- Carries a bath's pump and control head over the tank. Datum: pump axis; x right, y rearward, in mm.
- Four M4 thumbscrews at (±78, ±78) pull it onto a gasket 167 square, open 137 square.
- The head stands 4 above it on M4 spacers at (±40, 61) and (±26, −61). Between them the plate must squeeze a sponge sheet that seals two port tubes.
- Passing through: these 12.7 tubes at (±27, 30), which lean up to 2 rearward here; 7.94 pump rods at (38.3, −14.7) and (−38.3, 14.7); 16 mm heater bushes at (±12, −42); sensors at (±30, −30); a 3 mm gas tube at (−34, −42); the shaft's seal, 19 across, on the axis.
- Two hoses pull down with 20 N at y = 139.
- The head may be turned by quarters.
- Vapour up to 90 °C; 2,000 a year.

Everything that the head puts into the bath passes through this plate, yet vapour must not follow the port tubes into the head. One large opening for all of it would leave the sponge round those tubes with nothing to press on.

So there are three openings. A well 90 mm wide takes shaft, heater, sensors, gas tube and rods, with a small bay for the left rod, which sits further back. Each port tube has its own slot, 17 × 14 mm, long enough for the tube's lean. The metal round the slots squeezes the sponge on every side.

The outline is the gasket's 167 mm square, and the thumbscrew holes form a square too, so the plate fits in each quarter turn.

It is laser cut from 1.9 mm 304, which withstands the vapour. The hoses give 20 × 139 = 2,780 N mm. Even if the 77 mm of metal beside the well took it all, that is 2,780 / (77 × 1.9² / 6) = 60 MPa, against a yield of about 205.

CAD program (OpenSCAD, mm):

```openscad
// Bridge plate.

$fn = 96;

SIDES = [1, -1];
PLATE = 1.9;
CLEAR = 4.5;  // clearance hole for M4
BRIDGE_W = 167;
BRIDGE_R = 5;
THUMB_PITCH = 156;
THUMBS = [for (sy = SIDES, sx = SIDES) [sx * THUMB_PITCH / 2, sy * THUMB_PITCH / 2]];
POSTS = [for (p = [[40, 61], [26, -61]], s = SIDES) [s * p[0], p[1]]];
WELL = [[-45, -52, 6], [45, -52, 6], [45, 14, 6], [-33, 14, 1.5], [-33, 20, 4], [-45, 20, 6]];  // opening for the wet parts, with a bay for the left pump rod
PORT_X = 27;
PORT_TUBE_Y = 30;
PORT_SLOT = [22, 14];
BRIDGE_SLOT = [17, PORT_SLOT[1]];
BRIDGE_SLOTS = [for (s = SIDES) [s * PORT_X, PORT_TUBE_Y + 1.5]];
eps = 0.01;

function xy(p) = [p[0], p[1]];
function unit(v) = v / norm(v);

// Arc of radius r at corner p, between its neighbours a and b.
function corner(a, p, b, r) =
    let (
        d = unit(p - a),
        e = unit(b - p),
        turn = atan2(cross(d, e), d * e),
        side = sign(turn),
        start = p - d * r * tan(abs(turn) / 2),
        centre = start + side * r * [-d[1], d[0]],
        v = start - centre,
        n = ceil($fn * abs(turn) / 360)
    )
    [for (i = [0 : n])
        let (t = turn * i / n)
        centre + [v[0] * cos(t) - v[1] * sin(t), v[0] * sin(t) + v[1] * cos(t)]];

// A face through points; the third number is that corner's radius.
module outline(points) {
    n = len(points);
    polygon([for (i = [0 : n - 1])
        each corner(xy(points[(i + n - 1) % n]), xy(points[i]),
                    xy(points[(i + 1) % n]), points[i][2])]);
}

// Slot along y, size = [overall length, width].
module slot(size) {
    hull()
        for (s = SIDES)
            translate([0, s * (size[0] - size[1]) / 2])
                circle(d = size[1]);
}

module holes(points, d, z0, z1) {
    for (p = points)
        translate([p[0], p[1], z0 - eps])
            cylinder(d = d, h = z1 - z0 + 2 * eps);
}

module plate() {
    difference() {
        linear_extrude(PLATE)
            difference() {
                offset(r = BRIDGE_R)
                    square(BRIDGE_W - 2 * BRIDGE_R, center = true);
                outline(WELL);
                for (p = BRIDGE_SLOTS)
                    translate(p)
                        slot(BRIDGE_SLOT);
            }
        holes(concat(THUMBS, POSTS), CLEAR, 0, PLATE);
    }
}

plate();
```
